The end panels of a pallet robot each have a recess with a sloping control face. The recess is open at both sides, and this small plate closes one of them.

Datum: the corner where the panel's inner faces meet, one level and one upright.
- The panel is 3 mm aluminium with a 4 mm radius inside its bend. The plate stands square to both inner faces and is welded to them.
- The control face is also 3 mm aluminium, at 45°. Its front surface meets the panel's inner faces 79 mm from the corner along each. Its end butts against this plate and is welded to it from behind.
- The plate is seen from outside and painted with the panel. It carries no load.
- Two per panel, two panels per robot: 200 a year.

The opening is a right-angled triangle, so the plate is one too. I cut it by laser from 3 mm 5052, the same kind and thickness of metal as the sheets it is welded to, so all three heat evenly.

If it ended level with the back of the control face, the weld there would have no ledge to lie on. I carry the long edge 1.5 mm past that back surface, which makes an inside corner for the bead. The two legs come out at 83.2 mm.

The square corner is rounded to 4.2 mm, just over the panel's inside bend, so that both edges touch the sheet. The two sharp points are cut square to 2.1 mm, since a feather edge would burn away in welding. The plate is flat and has no hand, so the same piece fits either side of both recesses.

The model, in CadQuery:

```python
"""Cheek."""

import math
import cadquery as cq

SKIN = 3
SKIN_R = 4
RECESS = 82
DIAGONAL = math.sqrt(0.5)

side, lap = RECESS - SKIN, SKIN * DIAGONAL

cheek = (
    cq.Workplane("XY")
    .polyline([(0, 0), (0, -side - 2 * lap), (lap, -side - 2 * lap), (side + 2 * lap, -lap), (side + 2 * lap, 0)])
    .close()
    .extrude(SKIN)
    .edges("|Z")
    .edges("<X")
    .edges(">Y")
    .fillet(SKIN_R + 0.2)
)

result = cheek
```
